This is the main deck of a low-cost 220 mm quadcopter kit, joining four motor arms below to the electronics and upper deck above. With the origin at the board stack's centre and x aft, it holds eight bought M3 press nuts (4.2 mm H7 seat, 2.2 mm shank, 6.3 mm body on top) at (±15.25, ±15.25) and (±9.8, ±21.2), and M3 standoff screws at x -68, -24, 24 and 59, y ±15; M3 boards also mount on 20 mm squares centred at x 0 and 41.5. Each arm brings up to 1.15 N·m of bending, propellers sweep circles of 63.5 mm radius round (±66, ±88), and 3,000 decks are needed a year.

The deck is 3K twill carbon-epoxy laminate, with at least 55 GPa and 600 MPa in bending. Phenolic laminate would be cheaper, but at about 7 GPa and 100 MPa it would bend some eight times as far under the arms' load and break at a sixth of the stress. A router cuts holes and outline from flat sheet, and the nut seats are then reamed to H7. The 2.5 mm thickness follows from the press nuts: their 2.2 mm shanks end inside the plate, so the arms below lie flat.

Most of the plate is 36 mm wide, which clears the front propellers by 6.5 mm. Beside the stack it widens to about 51 mm, leaving about 2 mm of sheet round the outer nut seats. The seats are chamfered on the upper face, where the nuts enter. Arm screws pull from below and draw the nut bodies down onto the plate.

Standoff holes are 3.2 mm for clearance, and board holes 3 mm. Two square windows, 14 and 11.5 mm, save about 1.3 g. There are also two 6 × 1.5 mm tie slots near the nose. Bending under the arms' load is to be tested.

The model, in FreeCAD:

```python
"""Bottom plate."""

import math

import FreeCAD as App
import Part
from FreeCAD import Vector

BOTTOM_T = 2.5
STACK, SMALL_STACK = 30.5, 20  # the standard flight-controller squares
INNER_NUT, OUTER_NUT = (STACK / 2, STACK / 2), (9.8, 21.2)
FRONT_POST_X, MID_POST_X, REAR_POST_X, POST_Y = -68, 24, 59, 15
NOSE_X, TAIL_X, DECK_Y = -71.5, 62, 18
CORNERS = [(1, 1), (-1, 1), (-1, -1), (1, -1)]
POSTS = [(x, side * POST_Y) for x in (FRONT_POST_X, -MID_POST_X, MID_POST_X, REAR_POST_X) for side in (-1, 1)]
INNER_NUTS = [(sx * INNER_NUT[0], sy * INNER_NUT[1]) for sx, sy in CORNERS]
OUTER_NUTS = [(sx * OUTER_NUT[0], sy * OUTER_NUT[1]) for sx, sy in CORNERS]
SMALL_STACK_HOLES = [(sx * SMALL_STACK / 2, sy * SMALL_STACK / 2) for sx, sy in CORNERS]
BOARD_HOLE, CENTRE_HOLE = 3, 4.5
DECK_HOLE, LEAD_IN = 3.2, 0.3
NUT_SEAT = 4.2  # reamed H7, the standard seat of an M3 broaching nut
DECK_CORNER_R, WINDOW_R = 3, 1.5
WING = [(2.2, 20.8, 1.5), (8, 26.6, 5), (27.8, DECK_Y, 10)]
FRONT_BAY_X, FRONT_BAY_WINDOW = -46, 14
REAR_BAY_X, REAR_BAY_WINDOW = 41.5, 11.5
NOSE_SLOT_X = -51.5  # a tie slot at each side of the camera bay
NOSE_SLOTS = [(NOSE_SLOT_X, side * POST_Y) for side in (1, -1)]
TIE_SLOT = (6, 1.5)


def mirrored(half):
    """The corners of an outline that is symmetric about x, from those on its +y side."""
    return half + [(x, -y, r) for x, y, r in reversed(half) if y]


def prism(edges):
    """A closed outline at z = 0, extruded through the plate's thickness."""
    return Part.Face(Part.Wire(edges)).extrude(Vector(0, 0, BOTTOM_T))


def round_corners(corners):
    """The edges of a polygon with each (x, y, radius) corner rounded."""
    arcs = []
    for i, (x, y, radius) in enumerate(corners):
        corner = Vector(x, y, 0)
        before = Vector(*corners[i - 1][:2], 0) - corner
        after = Vector(*corners[(i + 1) % len(corners)][:2], 0) - corner
        before.normalize()
        after.normalize()
        half_angle = before.getAngle(after) / 2
        inward = before + after
        inward.normalize()
        setback = radius / math.tan(half_angle)
        middle = corner + inward * (radius / math.sin(half_angle) - radius)
        arcs.append((corner + before * setback, middle, corner + after * setback))
    edges = []
    for arc, following in zip(arcs, arcs[1:] + arcs[:1]):
        edges.append(Part.Arc(*arc).toShape())
        edges.append(Part.LineSegment(arc[2], following[0]).toShape())
    return edges


def slot(x, y, length, width):
    """A slot along x, centred on (x, y)."""
    r = width / 2
    dx = length / 2 - r
    a, b = Vector(x - dx, y - r, 0), Vector(x + dx, y - r, 0)
    c, d = Vector(x + dx, y + r, 0), Vector(x - dx, y + r, 0)
    return prism([
        Part.LineSegment(a, b).toShape(),
        Part.Arc(b, Vector(x + length / 2, y, 0), c).toShape(),
        Part.LineSegment(c, d).toShape(),
        Part.Arc(d, Vector(x - length / 2, y, 0), a).toShape(),
    ])


def hole(x, y, diameter):
    return Part.makeCylinder(diameter / 2, BOTTOM_T, Vector(x, y, 0))


corners = mirrored([(TAIL_X, DECK_Y, DECK_CORNER_R), *reversed(WING), *[(-x, y, r) for x, y, r in WING], (NOSE_X, DECK_Y, DECK_CORNER_R)])
plate = prism(round_corners(corners))

cuts = []
for x, size in ((FRONT_BAY_X, FRONT_BAY_WINDOW), (REAR_BAY_X, REAR_BAY_WINDOW)):
    cuts.append(prism(round_corners([(x + sx * size / 2, sy * size / 2, WINDOW_R) for sx, sy in CORNERS])))
cuts += [slot(x, y, *TIE_SLOT) for x, y in NOSE_SLOTS]
cuts.append(hole(0, 0, CENTRE_HOLE))
cuts += [hole(x, y, DECK_HOLE) for x, y in POSTS]
cuts += [hole(cx + x, y, BOARD_HOLE) for cx in (0, REAR_BAY_X) for x, y in SMALL_STACK_HOLES]
for x, y in INNER_NUTS + OUTER_NUTS:
    cuts.append(hole(x, y, NUT_SEAT))
    cuts.append(Part.makeCone(NUT_SEAT / 2, NUT_SEAT / 2 + LEAD_IN, LEAD_IN, Vector(x, y, BOTTOM_T - LEAD_IN)))

result = plate.cut(cuts)
Part.show(result)
```
